On a robot's forearm, a cable conduit arrives from above. This piece carries the plate that the conduit's fitting is screwed into. Datum: elbow axis on the forearm's top face, x forward.

- Forearm: two M5 screws come up through it at (76, ±31), 9.5 mm beyond its face.
- Plate on top: underside at z 179, two M5 screws at (76, ±25).
- Eight lines, in a bundle of 26 mm, come down at x 0 and must pass forward under or through the piece. The bundle is strapped to it at about z 44.
- Room: x 48 to 89. The cover leaves 79 mm of width at the foot and 75 mm at the top.
- A tug of 50 N may act at x 0, z 225 in any direction.
- Indoors. 200 a year.

The lines need a gateway, so I make an arch: two legs and a bar, open below. A closed lower edge would leave them no room to turn between the motors.

It is milled from 15 mm 6061 plate, which needs no welding and leaves both ends flat and parallel. The holes in the ends are drilled and tapped in a jig.

At 72 mm wide it clears the cover by 1.5 mm a side at the top. The legs are 10 mm wide, which leaves 2.5 mm of metal beside each M5 thread and an opening of 52 mm. The 26 mm bundle can lie against one leg, and a cable tie goes round both.

A tug along x gives 50 × 225 = 11.3 N m at the feet. Two legs of 10 × 15 mm take it at 15 MPa. A sideways tug, 76 mm behind the frame, also twists it, which I put at under 50 MPa. The bar is 17 mm deep, so the 11.5 mm threads from above end inside it.

The part in CadQuery (millimetres):

```python
"""Conduit frame."""

import cadquery as cq

PITCH = {3: 0.5, 4: 0.7, 5: 0.8, 20: 1.5, 24: 1, 25: 1.5, 32: 1.5}


def pairs(*points):
    """Each point, and its mirror image in the middle plane."""
    return [(x, side * y) for x, y in points for side in (-1, 1)]


POCKET_CORNER = 9
TRAY_T = 36
COVER_H = 191
ROOF_Z = TRAY_T + COVER_H
HEAD_Z = ROOF_Z - 4
STAY_X = 76
STAY_T = 15
STAY_W = 72
STAY_LEG = 10
STAY_BAR = 17
HEAD_T = 8
STAY_H = HEAD_Z - HEAD_T - TRAY_T
STAY_FOOT_SCREWS = pairs((STAY_X, 31))
STAY_TOP_SCREWS = pairs((STAY_X, 25))
EDGE_R = 0.5
STAY_SCREW = 5
STAY_SCREW_DEPTH = 11.5


def pilot_drill(size, depth):
    """Diameter and full depth of the first drill."""
    return round(size - PITCH[size], 2), depth + 2 * PITCH[size]


def drill(body, plane, points, size, depth):
    """Tapped holes that go down from a plane."""
    return (
        body.copyWorkplane(cq.Workplane(plane))
        .pushPoints(points)
        .hole(*pilot_drill(size, depth))
        .pushPoints(points)
        .hole(size, depth)
    )


def stay_block(width, z0, z1, corner):
    return (
        cq.Workplane("YZ", origin=(STAY_X - STAY_T / 2, 0, 0))
        .center(0, (z0 + z1) / 2)
        .rect(width, z1 - z0)
        .extrude(STAY_T)
        .edges("|X")
        .fillet(corner)
    )


def stay_outline():
    return stay_block(STAY_W, 0, STAY_H, EDGE_R)


def stay_window():
    """Open below, so that the lines have room to turn."""
    return stay_block(STAY_W - 2 * STAY_LEG, -POCKET_CORNER - 1, STAY_H - STAY_BAR, POCKET_CORNER)


FOOT = cq.Plane(origin=(0, 0, 0), xDir=(1, 0, 0), normal=(0, 0, -1))
TOP = cq.Plane(origin=(0, 0, STAY_H), xDir=(1, 0, 0), normal=(0, 0, 1))

frame = stay_outline().cut(stay_window())
frame = drill(frame, FOOT, STAY_FOOT_SCREWS, STAY_SCREW, STAY_SCREW_DEPTH)
frame = drill(frame, TOP, STAY_TOP_SCREWS, STAY_SCREW, STAY_SCREW_DEPTH)

result = frame
```
